- Links a robot's body to its lighter arm and carries the servo that lifts that arm. Datum: lift axis z, forward; x toward the body; z = 0 is the front face.
- Body side: a 90 mm plate seats at x = 70, centred on the x axis. Its 83.5 mm spigot reaches x = 60.5, with four pilots for radial 2 mm screws at x = 65, toward ±y and ±z, and a key toward +y, −z. Within the spigot the plate's crown rises to x = 57 and its screw heads to x = 56.6.
- Servo, shaft backward: case x −10.35 to 30.35, y ±9.85, forward to z = 18.5. Its lead's grommet, 4 mm wide, stands out to x = −12.35 at z = 14.5, and passes the web with the case. Tab holes x −14.5 and 34.5, y ±5; rubber mounts seat at z = −6.2.
- Bearing: 37 mm outer ring, front face at z = −21. Its housing's foot lies at z = −18.8. Four 2.2 mm screws, radius 23.5, at 55°, 125°, 235°, 305°, draw it toward bosses that end at z = −18.5; the 0.3 mm left open lets them clamp the ring.
- A 90 mm arm drum turns behind z = −20.5.
- A three-core lead comes from the body; its connector (18 × 4 × 10.6) needs holding.
- Load: 1.1 N m about either axis. 20 a year.

The two axes cross at right angles, so the piece is two drums joined by a neck: a flat ring round the lift axis and a domed disc round the body's axis, both 90 mm across to match their neighbours. At 20 a year it is one print in PA12.

The ring is 20 mm deep, which leaves 0.5 mm to the turning arm. A 3 mm web at its front has a 41.3 × 20.8 mm window for the servo's case. Behind the web stand the bosses for the mounts and the bearing housing, and two arcs that carry the bearing's ring.

The neck is 60 × 20 mm with 3 mm walls. Its hollow, 54 × 14 mm, takes the lead, and 1.1 N m stresses it by less than 1 MPa. A barbed clip holds the connector behind the web, and a small bridge takes a cable tie.

The disc has an 84 mm bore, 10 mm deep, for the spigot. Within it a shallow dome goes on to x = 56 at the axis, and clears the plate's screw heads by 0.4 mm. The web has no cable ovals, and the ring's rear edge no screw holes or key way for a cap. None of these would serve this yoke: the leads run through the neck and the window's notch, and the arm turns where a cap would sit.

CAD program (build123d, mm):

```python
"""Left shoulder yoke, for the lighter arm: the lift's bearing stands behind the web. What is marked "right" belongs to the other arm's yoke, and is not built here."""

import math
from build123d import *

R, WALL = 45, 3  # torso, drums and discs
BORE = R - WALL
FIT = 0.25  # a side, spigot in bore
LEAD_IN = 0.5
SPIGOT = BORE - FIT
SPIGOT_LENGTH = 10
KEY = (1, 3, 2)  # height, width and length of the key that clocks a spigot
SEAM_HOLE = 5  # radial screw to seam
FOUR = (0, 90, 180, 270)
SHELL_HEAD_D = 4
SHELL_CLEAR = 2.2
SERVO_PILOT = 2.4
SMALL_PILOT = 1.8
OVAL = (8, 15)  # cable openings: radial and tangential size
CASE_MID = 10
TAB_L = 54
TAB_HOLES = [(CASE_MID + x, y) for x in (-24.5, 24.5) for y in (-5, 5)]
MOUNT_T = 2
EYELET_FLANGE = (6, 0.3)
TAB_RISE = MOUNT_T + EYELET_FLANGE[1]  # a tab stands so far off its bosses
WINDOW, LEAD_NOTCH = (41.3, 20.8), (2.2, 5.4)
WEB_FACE = 10
BOSS_D = 7
BEARING_OD = 37
BEARING_LAND = 1.5
BEARING_Z = 12.5
SEAT_GRIP = 0.02
HOUSING_R = 20.8
HOUSING_HOLE_R = 23.5
HOUSING_HOLES = (55, 125, 235, 305)
HOUSING_FLOAT = 0.35
HOUSING_PILOT_DEPTH = 7.5
RIB_T = 3
LEAD_OVAL_R = 33
PIN = 2.54
WAYS = {"left swing": 3, "left lift": 3, "right elbow": 3, "right lift": 3, "right swing": 3, "waist": 4, "right wrist": 4}  # a fourth wire returns the angle
YOKE_W, NECK_W, NECK_MOUTH = 20, 60, 30
DISC_RIM, DOME_TOP, DOME_EDGE, DISC_BLEND = 70, 53, 56.6, 3.5
RING_BLEND, DOME_BLEND = 10, 3.5
YOKE_BOSS, YOKE_BOSS_D = 8.5, 5.8  # depth of the left servo's tabs from the web face
SADDLE_W, SADDLE_L, SADDLE_H, SADDLE_BAR, SADDLE_SLOT = 4, 7, 3, 1.4, 3.2  # a bridge that takes a cable tie
LINE_L = 18
LINE_T = 4
LINE_W = {ways: PIN * ways + 3 for ways in (3, 4)}
CLIP_L, CLIP_T, CLIP_BARB, CLIP_STOP = 6, 1, 0.5, 1  # the clip in which its socket stands on edge
UP = (Align.CENTER, Align.CENTER, Align.MIN)
DOWN = (Align.CENTER, Align.CENTER, Align.MAX)
FLIP = Rot(180, 0, 0)
ALONG_X = Plane.YZ.location  # a frame whose z is the piece's x
PLATE_KEY, CAP_KEY = Rot(0, 0, 45), Rot(0, 0, 180)


def polar(radius, angle, z=0):
    return Vector(radius * math.cos(math.radians(angle)), radius * math.sin(math.radians(angle)), z)


def radial(radius, z, angles):
    """Places on a cylinder about z, each with its own z pointing outward."""
    return [Rot(0, 0, a) * Pos(radius, 0, z) * Rot(0, 90, 0) for a in angles]


def turned(*profile, mode=Mode.ADD):
    """A (radius, z) outline revolved about z."""
    with BuildSketch(Plane.XZ) as section:
        Polygon(*profile, align=None)
    revolve(section.sketch, Axis.Z, mode=mode)


def bored(radius, z0, z1, mouths=(True, True)):
    """A bore along z with a lead-in at its lower and upper mouth."""
    low, high = (LEAD_IN * m for m in mouths)
    side = [(radius + low, z0), (radius, z0 + low), (radius, z1 - high), (radius + high, z1)]
    turned((0, z0), *dict.fromkeys(side), (0, z1), mode=Mode.SUBTRACT)


def holes(places, diameter, depth):
    """Holes that go in against each place's z."""
    with Locations(*places):
        Cylinder(diameter / 2, depth, align=DOWN, mode=Mode.SUBTRACT)


def countersunk(places, depth, clear=SHELL_CLEAR, head=SHELL_HEAD_D):
    """Clearance holes for countersunk screws, whose heads end flush at the places."""
    with Locations(*[p * Pos(0, 0, LEAD_IN) for p in places]):
        CounterSinkHole(clear / 2, head / 2 + LEAD_IN, depth + LEAD_IN, counter_sink_angle=90)


def key(seam, radius=SPIGOT, way=False):
    """The key on a spigot, or the way for it. The frame seam lies on the axis, its x toward the key and its z into the shell."""
    play = FIT * way
    with Locations(seam * Pos(radius, 0, 0)):
        Box(2 * (KEY[0] + play), KEY[1] + 2 * play, KEY[2] + 2 * play, align=UP, mode=Mode.SUBTRACT if way else Mode.ADD)


def ovals(z, radius, angles, thickness=WALL):
    """Cable openings through a web whose underside is at z."""
    with BuildSketch(Plane.XY.offset(z)) as openings:
        with Locations(*[Rot(0, 0, a) * Pos(radius, 0) for a in angles]):
            Ellipse(OVAL[0] / 2, OVAL[1] / 2)
    extrude(openings.sketch, thickness, mode=Mode.SUBTRACT)


def ribs(angles, *profile):
    """Radial ribs with a (radius, z) outline."""
    for angle in angles:
        with BuildSketch(Plane.XZ.rotated((0, 0, angle))) as section:
            Polygon(*profile, align=None)
        extrude(section.sketch, RIB_T / 2, both=True)


def servo_window(z0, z1):
    """The opening for a standard servo's case, with a notch for its lead."""
    with BuildSketch(Plane.XY.offset(z0)) as window:
        with Locations((CASE_MID, 0)):
            Rectangle(*WINDOW)
        with Locations((CASE_MID - WINDOW[0] / 2, 0)):
            Rectangle(2 * LEAD_NOTCH[0], LEAD_NOTCH[1])
    extrude(window.sketch, z1 - z0, mode=Mode.SUBTRACT)


HOUSING_PILOTS = [Pos(polar(HOUSING_HOLE_R, a, WEB_FACE)) for a in HOUSING_HOLES]


def bearing_stand(low):
    """In the servo's frame, from low upward: a wall on each side of the case, with a land for the bearing's outer ring and bosses for the housing."""
    outer = BEARING_OD / 2 - SEAT_GRIP - HOUSING_FLOAT
    land = outer - BEARING_LAND
    with BuildPart() as stand:
        turned((land, low), (HOUSING_R + 1, low), (HOUSING_R + 1, WEB_FACE), (outer, WEB_FACE), (outer, BEARING_Z), (land, BEARING_Z))
        Box(2 * R, WINDOW[1], 2 * R, mode=Mode.SUBTRACT)
        with Locations(*HOUSING_PILOTS):
            Cylinder(BOSS_D / 2, WEB_FACE - low, align=DOWN)
        holes(HOUSING_PILOTS, SMALL_PILOT, HOUSING_PILOT_DEPTH)
    return stand.part


def clip(spot, ways):
    """Two barbed fingers and two stops for an in-line socket. The spot lies on the web under its middle, x toward its mouth."""
    side, top = LINE_T / 2, LINE_W[ways]
    with BuildSketch(Plane(spot * Plane.YZ.location)) as fingers:
        for way in (-1, 1):
            Polygon(*[(way * y, z) for y, z in ((side, -1), (side + CLIP_T, -1), (side + CLIP_T, top + 2), (side + CLIP_T / 2, top + 2),
                                                (side - CLIP_BARB, top + 0.5), (side - CLIP_BARB, top), (side, top))][::way], align=None)
    extrude(fingers.sketch, CLIP_L / 2, both=True)
    with Locations(*[spot * Pos(way * (LINE_L / 2 + FIT + CLIP_STOP), 0, 0) for way in (-1, 1)]):
        Box(2 * CLIP_STOP, LINE_T, 2 * CLIP_STOP)


def saddles(spots, height=SADDLE_H):
    """Bridges for cable ties. Each spot lies on its bar's top, x along the leads and z away from the wall."""
    with Locations(*spots):
        Box(SADDLE_L, SADDLE_W, height + 1, align=DOWN)
    with Locations(*[p * Pos(0, 0, -SADDLE_BAR) for p in spots]):
        Box(SADDLE_SLOT, SADDLE_W, SADDLE_H - SADDLE_BAR, align=DOWN, mode=Mode.SUBTRACT)


SIDES = {"left": -1, "right": 1}
DISC_SCREWS = [ALONG_X * p for p in radial(R, DISC_RIM - SEAM_HOLE, FOUR)]
YOKE_CAP_SCREWS = radial(R, SEAM_HOLE - YOKE_W, (90, 270))
DISC_FLOOR = DISC_RIM - SPIGOT_LENGTH
DISC_SEAM = ALONG_X * Pos(0, 0, DISC_RIM) * FLIP * PLATE_KEY
YOKE_SADDLE = (23, 24)  # in line with the leads in the neck
YOKE_SADDLES = {way: Pos(YOKE_SADDLE[0], -way * YOKE_SADDLE[1], -WALL - SADDLE_H) * FLIP for way in (-1, 1)}
YOKE_CLIP_X, YOKE_CLIP_Y = -5, {"left lift": 33, "right lift": -15.5, "right elbow": -22.5, "right wrist": -29.5}  # behind the web
YOKE_CLIPS = {name: Pos(YOKE_CLIP_X, y, -WALL) * Rot(0, 180, 0) for name, y in YOKE_CLIP_Y.items()}
YOKE_SERVO = {"left": Pos(0, 0, -YOKE_BOSS) * FLIP, "right": Location()}


def dome(top, edge, radius, mode, corner=0, mouth=0):
    """The disc or the room in it, revolved about x: a shallow dome from top on the axis to edge at the rim."""
    with BuildSketch() as section:
        with BuildLine():
            TangentArc((top, 0), (edge, radius), tangent=(0, 1))
            Polyline(*dict.fromkeys([(edge, radius), (DISC_RIM - mouth, radius), (DISC_RIM, radius + mouth), (DISC_RIM, 0), (top, 0)]))
        make_face()
        if corner:
            fillet(section.vertices().sort_by_distance((edge, radius))[0], corner)
    revolve(section.sketch, Axis.X, mode=mode)


def neck_section(x, wall=0):
    with BuildSketch(Plane.YZ.offset(x)) as section:
        with Locations((0, -YOKE_W / 2)):
            SlotOverall(NECK_W - 2 * wall, YOKE_W - 2 * wall)
    return section.sketch


def yoke_skin():
    """Ring, flat neck and domed disc as one solid."""
    parting = R + 3
    with BuildPart() as disc:
        dome(DOME_TOP, DOME_EDGE, R, Mode.ADD, DISC_BLEND)
        extrude(neck_section(parting), DISC_FLOOR - parting)
        fillet([e for e in disc.edges(Select.NEW) if e.center().X > parting + 1], DOME_BLEND)
    with BuildPart() as skin:
        with Locations(Pos(0, 0, -YOKE_W / 2) * Rot(0, 0, 180)):
            Cylinder(R, 3 * YOKE_W)
        extrude(neck_section(0), DISC_FLOOR)
        fillet(skin.edges(Select.NEW), RING_BLEND)
        with Locations((DOME_TOP + 2, 0, 0)):
            Box(3 * R, 3 * R, YOKE_W, align=(Align.MAX, Align.CENTER, Align.MAX), mode=Mode.INTERSECT)
        add(disc.part)
    return skin.part


side = "left"

skin, stand = yoke_skin(), bearing_stand({"left": WALL - YOKE_BOSS, "right": 0}[side])
well = (TAB_L + 3, WINDOW[1])
with BuildPart() as piece:
    add(skin)
    bored(BORE, -YOKE_W, -WALL, (True, False))
    dome(DOME_TOP + WALL, DISC_FLOOR, BORE, Mode.SUBTRACT, mouth=LEAD_IN)
    extrude(neck_section(NECK_MOUTH, WALL), DISC_FLOOR - NECK_MOUTH, mode=Mode.SUBTRACT)
    if side == "right":
        with Locations((CASE_MID, 0)):
            Box(well[0] + 2 * WALL, well[1] + 2 * WALL, TAB_RISE + WALL, align=DOWN)
            Box(*well, TAB_RISE, align=DOWN, mode=Mode.SUBTRACT)
    with Locations(*[YOKE_SERVO[side] * Pos(x, y, -TAB_RISE) for x, y in TAB_HOLES]):
        Cylinder(YOKE_BOSS_D / 2, YOKE_BOSS - TAB_RISE, align=DOWN)
    servo_window(-YOKE_BOSS, 0)
    with Locations(*TAB_HOLES):
        CounterSinkHole(SERVO_PILOT / 2, SERVO_PILOT / 2 + 0.6, YOKE_BOSS, counter_sink_angle=90)
    with Locations(YOKE_SERVO[side]):
        add(stand)
    if side == "right":  # only there do leads need an oval and a cap close the ring; here the lead takes the window's notch, and the arm turns in the cap's place
        ovals(-WALL, LEAD_OVAL_R, (180,))
        root = HOUSING_HOLE_R + SMALL_PILOT
        ribs(HOUSING_HOLES, (root, 0), (BORE - 1, 0), (BORE - 1, WALL), (root, WEB_FACE - 1))
        key(Pos(0, 0, -YOKE_W) * CAP_KEY, way=True)
        countersunk(YOKE_CAP_SCREWS, WALL + 1)
    saddles([YOKE_SADDLES[SIDES[side]]])
    for name, spot in YOKE_CLIPS.items():
        if name.startswith(side):
            clip(spot, WAYS[name])
    key(DISC_SEAM, way=True)
    countersunk(DISC_SCREWS, WALL + 1)

result = piece.part
```
